A truck's control cabinet has its operating devices at the top of its open back, above a removable door. They must stay in place, wired, when the door is off.

x is measured from the truck's centreline, z from the floor.
- The cabinet spans x = 337 to 860; its roof edge is at z = 1,858.
- M6 nuts sit in the cabinet's flanges at x = 357 and 840, z = 1,725 and 1,800.
- The door ends at z = 1,683, in the same plane as the panel. It hangs by keyholes on M6 screws with 10.5 mm heads; each keyhole's 12 mm eye lies 12 mm below its screw, under a 6.6 mm slot, so the door must rise 12 mm to unhook, and 11.07 mm at the very least, with the heads' tops in the slots' mouths.
- Five devices are to be fitted: key switch, mode selector, reset button, pendant socket and sounder. Each has a 22 mm shank, a 29.5 mm collar and a ring nut behind.
- Operators may wear gloves. Loads are those of the hand.
- Dry indoor use, 12 a year.

This is a fixed strip of sheet, separate from the door, so no wiring has to flex or be unplugged for service. Hand loads are small and four screws hold it at the ends, so 2 mm S235 is enough. It is laser-cut flat, its outer edges are broken, and it is powder-coated.

The panel is 511 mm wide, 6 mm in from each cabinet side. It runs from z = 1,696 to 1,856: 13 mm above the door, and 2 mm below the roof edge. The door must rise 12 mm, so 1 mm is left over. A gap of 11 mm would stop it 1 mm short of that, and 0.07 mm short of the least that frees the screw heads.

The five 22.3 mm holes stand in one row at z = 1,775, 1 mm below the middle of the height. At 70 mm pitch they leave about 40 mm between collars, room for a gloved finger. Four 6.6 mm holes meet the M6 nuts.

The model, in build123d:

```python
"""Control panel, drawn flat: x is the brief's x, y is the brief's z, and the outer face lies at z = 0."""

from build123d import *

CLEAR = {3: 3.4, 4: 4.5, 5: 5.5, 6: 6.6, 8: 9, 10: 11, 12: 13.5, 16: 17.5, 20: 22}
SHEET = 3
LEG_OUT = 860
STOP_HOLE = 22.3
CAB_IN = 337
CAB_EAVES = 1858
CAB_MID, CAB_W = (CAB_IN + LEG_OUT) / 2, LEG_OUT - CAB_IN
DOOR_T, DOOR_SCREWS = 2, [(CAB_MID + side * (CAB_W / 2 - 20), 400 + 200 * k) for side in (1, -1) for k in range(8)]
PANEL_Z = 1696  # 13 above the door, which rises 12 to unhook
PANEL_SCREW_Z = 1725
PANEL_SCREWS = [(x, PANEL_SCREW_Z) for x, z in DOOR_SCREWS if z > PANEL_Z]  # the top pair of the door screws holds it too
DEVICES = {"Key switch": 440, "Mode selector": 510, "Reset button": 580, "Pendant socket": 650, "Sounder": 720}
DEVICE_Z = 1775
CUT = Mode.SUBTRACT


def span(x0, x1, y0, y1, radius=0, mode=Mode.ADD):
    """A rectangle between its edges."""
    with Locations(((x0 + x1) / 2, (y0 + y1) / 2)):
        if radius:
            RectangleRounded(abs(x1 - x0), abs(y1 - y0), radius, mode=mode)
        else:
            Rectangle(abs(x1 - x0), abs(y1 - y0), mode=mode)


def holes(diameter, spots):
    with Locations(*spots):
        Circle(diameter / 2, mode=CUT)


with BuildPart() as panel:
    with BuildSketch():
        span(CAB_IN + 2 * SHEET, LEG_OUT - 2 * SHEET, PANEL_Z, CAB_EAVES - 2, 6)
        holes(CLEAR[6], PANEL_SCREWS + [(x, z) for x, z in DOOR_SCREWS if z > PANEL_Z])
        holes(STOP_HOLE, [(x, DEVICE_Z) for x in DEVICES.values()])
    extrude(amount=DOOR_T)

result = panel.part
```
